- Job: the shelf that carries the radio gear and battery along the nose of a small unmanned aircraft. 3 a year.
- Datum: y runs forward and x sideways from the centreline. The underside is level throughout.
- It passes three bulkheads, through slots 44.2 mm wide at y 122 to 125, 68.2 at y 287 to 293, and 54.2 at y 607 to 610. It goes in from the front, and the last two bulkheads then slide on over it. The slots are open above, so it is glued into all three.
- A ledge in the removable nose cap supports it at y 722 to 734.
- Gyro, 36 x 36 mm: centre at y 76.
- Circuit board on four M3 posts: x ±28, y 335 and 435.
- Receiver, 32 x 54 mm, with a 20 mm strap: y 530.
- Battery, 51 mm wide, 470 g, with two 20 mm straps: straps at y 689 and 711.
- Load: 3 g. Glow fuel, mostly methanol, may leak onto it.

The battery governs. At 3 g it weighs 14 N, between the bulkhead at y 610 and the ledge. That bends a 51 x 3 mm section with about 0.3 N m, or 4 MPa. With the nose cap off, its 4.6 N hangs 90 mm ahead of that bulkhead, which makes 0.4 N m on 54 x 3 mm, or 5 MPa. Either way 3 mm plywood is ample. It is laser-cut in one piece and varnished against fuel with two-part polyurethane, since methanol softens many other varnishes. The faces that are glued to the bulkheads stay bare.

The outline follows the order of fitting. A 44 mm tail enters the first slot until the 76 mm wide part stops against the bulkhead. Ahead of that the width steps down to 68 and 54 mm, so the other two bulkheads slide on from the front and each meets a shoulder.

The receiver's strap passes two slots. The battery is nearly as wide as the tray, so its straps lie in shallow edge notches that leave exactly 51 mm.

Two large windows with 10 mm corners take out about 29 g. The second leaves 6 mm of wood inside the board's holes.

CAD program (CadQuery, mm):

```python
"""Tray."""

from math import radians, sin
import cadquery as cq

SIDES = (-1, 1)  # left, right
PLY = 3
CLEAR = {2: 2.2, 2.5: 2.7, 3: 3.2, 4: 4.3, 6: 6.4}
BOX_FRONT = 125
WAIST_Y, CAP_Y = 290, 610  # the middle of the second bulkhead, and the front of the third
TRAY_STEPS = ((48, 22), (BOX_FRONT, 38), (WAIST_Y - PLY, 34), (CAP_Y - PLY, 27), (727, 21), (736, 0))  # y from, half width
STRAP_W = 20
BOARD_Y = 385
BOARD_HOLES = [(x * 28, y * 50) for x in SIDES for y in SIDES]
CELL_D, CELL_L = 26, 51  # size C (R14), with its sleeve and tags
BATTERY_SIZE, BATTERY_Y = (CELL_L, 3 * CELL_D, CELL_D * (1 + sin(radians(60)))), 700  # as far forward as the nose allows
BATTERY_STRAPS = (BATTERY_Y - 11, BATTERY_Y + 11)
RECEIVER_SIZE, RECEIVER_Y = (32, 54, 16), 530


def window(x, y, radius=0):
    """A cutter through the ply, by its limits."""
    width, height = abs(x[1] - x[0]), abs(y[1] - y[0])
    cutter = cq.Workplane("XY").center(sum(x) / 2, sum(y) / 2).rect(width, height).extrude(PLY)
    return cutter.edges("|Z").fillet(radius) if radius else cutter


def about(middle, size):
    return middle - size / 2, middle + size / 2


right = []
for (y0, half), (y1, _) in zip(TRAY_STEPS, TRAY_STEPS[1:]):
    right += [(half, y0), (half, y1)]
left = [(-x, y) for x, y in reversed(right)]

plate = (
    cq.Workplane("XY")
    .polyline(right + left)
    .close()
    .extrude(PLY)
    .cut(window((-27, 27), (140, 272), 10))
    .cut(window((-20, 20), (305, 480), 10))
    .faces(">Z")
    .workplane(origin=(0, BOARD_Y, 0))
    .pushPoints(BOARD_HOLES)
    .hole(CLEAR[3])
)
for s in SIDES:
    plate = plate.cut(window(about(s * (RECEIVER_SIZE[0] / 2 + 0.5), 3), about(RECEIVER_Y, STRAP_W + 2)))
    for y in BATTERY_STRAPS:
        plate = plate.cut(window((s * BATTERY_SIZE[0] / 2, s * 30), about(y, STRAP_W + 2)))

result = plate
```
